This part closes the shaft end of a servo motor and holds its front bearing. Datum: the flange face, z = 0, positive toward the shaft's tip.

- Housing recess: 64 mm bore, floor at z = −3.25. A 49 mm bore continues to −5.5 and takes an O-ring 46 x 1.5.
- M2.5 threads in that floor: three at 29 mm radius, at 90, 210 and 330 degrees.
- Clamp the bearing's outer ring, whose face spans 41 to 47 mm at z = −6. A ring may be 0.12 mm narrow; no shims.
- Bearing preload pushes outward with 200 N.
- Carry a shaft seal 20 x 30 x 5 over the shaft's 19.9 mm land, z = −3 to 4.2.
- Clear a turning retaining ring that reaches z = −4.8 and 13.6 mm radius.
- Stay below z = 3.
- IP67, with gearbox oil outside. 20,000 a year.

The plate must clamp a bearing and seal two diameters, so the order of contact matters. Its spigot meets the bearing at z = −6 while the rim's back stands at −3. That leaves 0.25 mm of air over the recess floor, and still 0.13 mm with a narrow ring, so the screws always load the bearing.

I die-cast it in A380 and turn the fits. The rim is 63.96 mm for the 64 mm recess, and is turned in one chucking with the 30 mm seal bore, which keeps the seal central. A 1 mm shoulder backs the seal and ends at z = −4, 0.8 mm clear of the retaining ring.

The 46.6 mm spigot leaves 1.2 mm for the 1.5 mm cord, a squeeze of 20 %. A 20 degree lead-in protects the ring on entry. Three notches sink the screw heads below the front face at z = 2. An annular pocket in the back keeps the casting's section even.

The part in CadQuery (millimetres):

```python
"""Front plate."""

import math
import cadquery as cq

STOCK = 0.4
LEAD_IN = 0.4
CLEAR = {2: 2.4, 2.5: 2.9, 3: 3.4}
PLATE_D, PLATE_FACE_Z, PLATE_SEAT_Z, PLATE_PLAY = 64, 2, -3, 0.04
PLATE_SCREW_R, PLATE_NOTCH, PLATE_NOTCH_Z = 29, 6.4, -0.5
PLATE_SCREWS = (90, 210, 330)
SEAL = (20, 30, 5)  # lip seal TC: shaft, outside, width; its open side faces the gearbox
SEAL_LIP_D, SEAL_LIP_T = 25, 1  # the shoulder behind the seal
FRONT_BEARING_Z = -6
FRONT_SHOULDER_D = 41
CORD = 1.5
GLAND_DEPTH = 1.2
GLAND_LEAD_IN = 0.9
GLAND_LEAD_ANGLE = 20
FRONT_RING = 46


def tan(angle):
    return math.tan(math.radians(angle))


def polar(radius, angle):
    return radius * math.cos(math.radians(angle)), radius * math.sin(math.radians(angle))


PLATE_HOLES = [polar(PLATE_SCREW_R, a) for a in PLATE_SCREWS]

FRONT_GLAND_R, GLAND_FLARE = FRONT_RING / 2 + CORD, GLAND_LEAD_IN * tan(GLAND_LEAD_ANGLE)
SEAL_SEAT_Z = PLATE_FACE_Z - SEAL[2]
PLATE_R = (PLATE_D - PLATE_PLAY) / 2
PLATE_SPIGOT_R = FRONT_GLAND_R - GLAND_DEPTH
PLATE_RIM = [(PLATE_R - LEAD_IN, PLATE_FACE_Z), (PLATE_R, PLATE_FACE_Z - LEAD_IN), (PLATE_R, PLATE_SEAT_Z + LEAD_IN), (PLATE_R - LEAD_IN, PLATE_SEAT_Z)]
PLATE_BACK = [(PLATE_SPIGOT_R, PLATE_SEAT_Z), (PLATE_SPIGOT_R, FRONT_BEARING_Z + GLAND_LEAD_IN), (PLATE_SPIGOT_R - GLAND_FLARE, FRONT_BEARING_Z)]

# the cast groove between the spigot and the seal housing, with drafted walls
GROOVE_Z = PLATE_NOTCH_Z - 0.5
ring = FRONT_SHOULDER_D / 2
ring_draft = 0.4 / (GROOVE_Z - (FRONT_BEARING_Z - STOCK))
PLATE_GROOVE = [(ring - STOCK * ring_draft, FRONT_BEARING_Z), (ring - 0.4, GROOVE_Z), (SEAL[1] / 2 + 2.8, GROOVE_Z), (SEAL[1] / 2 + 2.5, SEAL_SEAT_Z - SEAL_LIP_T)]

PLATE_BORE = [(SEAL_LIP_D / 2, SEAL_SEAT_Z - SEAL_LIP_T), (SEAL_LIP_D / 2, SEAL_SEAT_Z), (SEAL[1] / 2, SEAL_SEAT_Z),
              (SEAL[1] / 2, PLATE_FACE_Z - LEAD_IN), (SEAL[1] / 2 + LEAD_IN, PLATE_FACE_Z)]

plate = (
    cq.Workplane("XZ")
    .polyline([*PLATE_RIM, *PLATE_BACK, *PLATE_GROOVE, *PLATE_BORE])
    .close()
    .revolve(360, (0, 0), (0, 1))
    .edges(cq.selectors.BoxSelector((-ring, -ring, GROOVE_Z - 0.1), (ring, ring, GROOVE_Z + 0.1), boundingbox=True))
    .fillet(0.8)
)

# screw notches, open at the rim
notch = (
    cq.Workplane("XY", origin=(0, 0, PLATE_NOTCH_Z))
    .center(PLATE_SCREW_R + PLATE_NOTCH / 2, 0)
    .slot2D(2 * PLATE_NOTCH - 0.4, PLATE_NOTCH - 0.4)
    .extrude(PLATE_FACE_Z - PLATE_NOTCH_Z, taper=-5)
) if False else (
    cq.Workplane("XY", origin=(PLATE_SCREW_R + PLATE_NOTCH / 2, 0, PLATE_NOTCH_Z))
    .slot2D(PLATE_NOTCH + PLATE_NOTCH - 0.4, PLATE_NOTCH - 0.4)
    .extrude(PLATE_FACE_Z - PLATE_NOTCH_Z, taper=-5)
)
for angle in PLATE_SCREWS:
    plate = plate.cut(notch.rotate((0, 0, 0), (0, 0, 1), angle))

result = (
    plate.copyWorkplane(cq.Workplane("XY", origin=(0, 0, PLATE_FACE_Z)))
    .pushPoints(PLATE_HOLES)
    .hole(CLEAR[2.5])
)
```
